- In an optical encoder, keeps dust off the code disc, holds the light source over its track and carries the main circuit board.
- All heights are from the flat metal deck that it stands on, centred on the encoder's axis; angles from x.
- Deck: tapped M2.5 holes on a 58 mm circle at 0, 120 and 240°.
- Code disc: 40 across, top at 3.5. A magnet 12 across stands on it, up to 5.5.
- Light source: can 4.7 across and 4.8 long below a flange 5.4 across, pointing down at the track, at a radius of 16.5 and 270°.
- Main board: 66 across, 1.6 thick, underside at 8, with holes for the same three screws and an 8 mm hole round the light source's axis.
- A detector board 1 mm thick lies on the deck inside the ring. Its plug passes up through a slot in the main board, 9 mm along x and 5 along y, centred at x = 14, y = -21.5.
- About 90 °C, no load beyond the screws; 6,000 a year.

One moulding can do all three jobs. A ring 64 mm across, 1.5 thick and 8 high closes the gap between deck and board. It can't close the board's 9 x 5 mm slot, which opens into the same room: once the detector's plug is through, tape must cover the slot round the leads. Three bosses inside it pass the M2.5 screws, so the same screws clamp board and ring to the deck.

An arm 8 mm wide reaches inward from the ring to the track. Its underside is at 5 mm, which leaves 1.5 mm above the turning disc, and it stops 12.5 mm from the axis, clear of the magnet. A short collar rises from the arm through the board's hole to a height of 10 mm. The light source drops into its 4.8 mm bore until the flange rests on top, which puts the tip of the can at 5.2 mm, just inside the arm. The bore is 0.1 mm wider than the can and doesn't grip it, so the source is glued in.

Glass-filled PBT holds the source's position at 90 °C. The mould parts at the arm's underside, and ring and bosses taper both ways from there, so no slides are needed.

The part in CadQuery (millimetres):

```python
"""Emitter ring. Closes the room of the code disc against dust, carries the main board and holds the emitter over the track."""

from math import cos, radians, sin, tan
import cadquery as cq

DRAFT = 1
CORE_DRAFT = 2
CLEAR = {2: 2.4, 2.5: 2.9, 3: 3.4, 4: 4.5, 5: 5.5, 6: 6.6, 8: 9}
TRACK_R = 16.5
EMITTER_D = 4.7
DUST_RING_D = 64
DUST_RING_T = 1.5
DUST_RING_H = 8
DUST_RING_PCD = 58
DUST_RING_ANGLES = (0, 120, 240)
HOLDER_W = 8
HOLDER_Z = 5
HOLDER_TOP = 10


def on_circle(pcd, angles):
    return [(pcd / 2 * cos(radians(a)), pcd / 2 * sin(radians(a))) for a in angles]


def lean(depth, angle=CORE_DRAFT):
    return depth * tan(radians(angle))


def pins(places, d, start, end, angle=CORE_DRAFT):
    """Cored holes or bosses, d across at the height start and narrowing toward end, or widening if the angle is negative."""
    height = abs(end - start)
    cone = cq.Solid.makeCone(
        d / 2, d / 2 - lean(height, angle), height, cq.Vector(0, 0, start), cq.Vector(0, 0, end - start)
    )
    return cq.Workplane("XY").pushPoints(places).eachpoint(lambda loc: cone.moved(loc), True)


outside, inside = DUST_RING_D / 2, DUST_RING_D / 2 - DUST_RING_T
reach, bosses = outside - 0.5 - TRACK_R + HOLDER_W / 2, on_circle(DUST_RING_PCD, DUST_RING_ANGLES)

holder = (
    cq.Workplane("XZ")
    .polyline([
        (inside + 0.1, 0),
        (outside - 0.1, 0),
        (outside, HOLDER_Z),
        (outside - 0.1, DUST_RING_H),
        (inside + 0.1, DUST_RING_H),
        (inside, HOLDER_Z),
    ])
    .close()
    .revolve(360, (0, 0, 0), (0, 1, 0))
)
for end in (0, DUST_RING_H):
    holder = holder.union(pins(bosses, 5.6, HOLDER_Z, end, DRAFT))
    holder = holder.cut(pins(bosses, CLEAR[2.5], HOLDER_Z, end, -DRAFT))

arm = (
    cq.Workplane("XY", origin=(0, reach / 2 - outside + 0.5, HOLDER_Z))
    .placeSketch(cq.Sketch().rect(HOLDER_W, reach).vertices().fillet(1))
    .extrude(DUST_RING_H - HOLDER_Z, taper=3)
)
emitter_hole = (
    cq.Workplane("XY", origin=(0, -TRACK_R, 0))
    .circle((EMITTER_D + 0.1) / 2)
    .extrude(HOLDER_TOP)
)
holder = (
    holder.union(arm)
    .union(pins([(0, -TRACK_R)], HOLDER_W - 0.6, DUST_RING_H, HOLDER_TOP))
    .cut(emitter_hole)
)

result = holder
```
